One leg of a parachute's bridle must hold to an aircraft through the opening shock, taken as 1,500 N, and come away freely after landing, whichever way the canopy pulls. This stud joins the two. It sits in an aluminium seat; heights are from the seat's underside. The seat has a 10.2 mm throat, 5 mm long, and above it a cone of 60° included angle that opens to the seat's top at 19.5 mm. The bridle's plate lies on top and is held to the stud by one M5 screw, which reaches in 7.2 mm. The plate's cord eyes stand 9 mm aft of the stud's axis, and the seat's top is 29 mm across. Below the seat a latch plate, 3.04 mm thick with a 6.4 mm open slot, swings in from the side with 0.16 mm of clearance, and must trap the stud. Rain and dust get in. One per aircraft, 40 a year.

A round piece with a cone, a neck and a head is lathe work, and in rain it should not rust into its seat, so I turn it from 303 stainless bar.

The upper part is a cone that matches the seat's and takes sideways pull. Once the latch has gone, a pull from any side slides it up and out, but only if the cone is greased: a level pull needs friction below tan 30°, or 0.58, and dry steel on aluminium can reach 0.6. So cone and throat are wiped clean and greased at each packing, which also keeps the aluminium from corroding against wet stainless. Below the 9.6 mm shank, a neck 6 mm across and 3.4 mm long takes the latch plate and its clearance with 0.2 mm to spare. The 9.6 mm button head under it bears on the plate. A straight upward pull of 1,500 N, 9 mm off the axis, levers the plate on the far rim of the seat, 14.5 mm out, so the neck sees 1,500 × 23.5 / 14.5 = 2,430 N. On 28 mm² that is 86 MPa, and 303 bears at least 205 before it yields. The head's lower edge is tapered and it has 0.6 mm of room in the throat, so it doesn't wedge there when the stud leaves tilted. Its upper edge goes in first, and with the stud tilted 5° a square one would reach 0.3 mm under the seat and could catch there. So that edge has a chamfer of 0.5 mm at 45°, which leaves a face 8.6 mm across to bear on the latch plate. From the top an M5 thread goes 10 mm deep, more than the screw reaches.

The model, in build123d:

```python
"""Riser stud."""

import math
from build123d import *

Z = Vector(0, 0, 1)
PITCH = {2.5: 0.45, 3: 0.5, 4: 0.7, 5: 0.8, 6: 1, 8: 1.25, 10: 1.5}
RISER_Z = 137.5
SEAT_Z = 118
STUD = 10
SEAT_THROAT = 5
SEAT_CONE = 60


def at(point, way=Z, across=None):
    """A place whose z axis points this way."""
    return Location(Plane(origin=point, z_dir=way, x_dir=across))


def outline(points, corner=0, plane=Plane.XY):
    with BuildSketch() as s:
        Polygon(*points, align=None)
        if corner:
            fillet(s.vertices(), corner)
    return plane * s.sketch


def turn(*points, mode=Mode.ADD):
    """Revolves the half section (radius, z) about z."""
    revolve(outline(points, plane=Plane.XZ), Axis.Z, mode=mode)


def tapped_hole(d, thread, depth):
    core = (d - PITCH[d]) / 2
    with BuildPart() as p:
        turn((0, 0), (d / 2, 0), (d / 2, thread), (core, thread), (core, depth), (0, depth + core * math.tan(math.radians(25))))
    return p.part


STUD_TAP = (10, 13)
CONE_TOP = STUD / 2 + (RISER_Z - SEAT_Z - SEAT_THROAT) * math.tan(math.radians(SEAT_CONE / 2))
STUD_PROFILE = [(0, -6.6), (2.6, -6.6), (STUD / 2 - 0.2, -4.4), (STUD / 2 - 0.2, -3.9), (STUD / 2 - 0.7, -3.4), (3, -3.4), (3, 0), (STUD / 2 - 0.2, 0), (STUD / 2 - 0.2, SEAT_THROAT - 0.35), (CONE_TOP, RISER_Z - SEAT_Z),
                (0, RISER_Z - SEAT_Z)]  # the button head's chamfer leads it into the throat, where it can't wedge at any tilt

top = RISER_Z - SEAT_Z
with BuildPart() as p:
    turn(*STUD_PROFILE)
    add(at((0, 0, top), -Z) * tapped_hole(5, *STUD_TAP), mode=Mode.SUBTRACT)

result = p.part
```
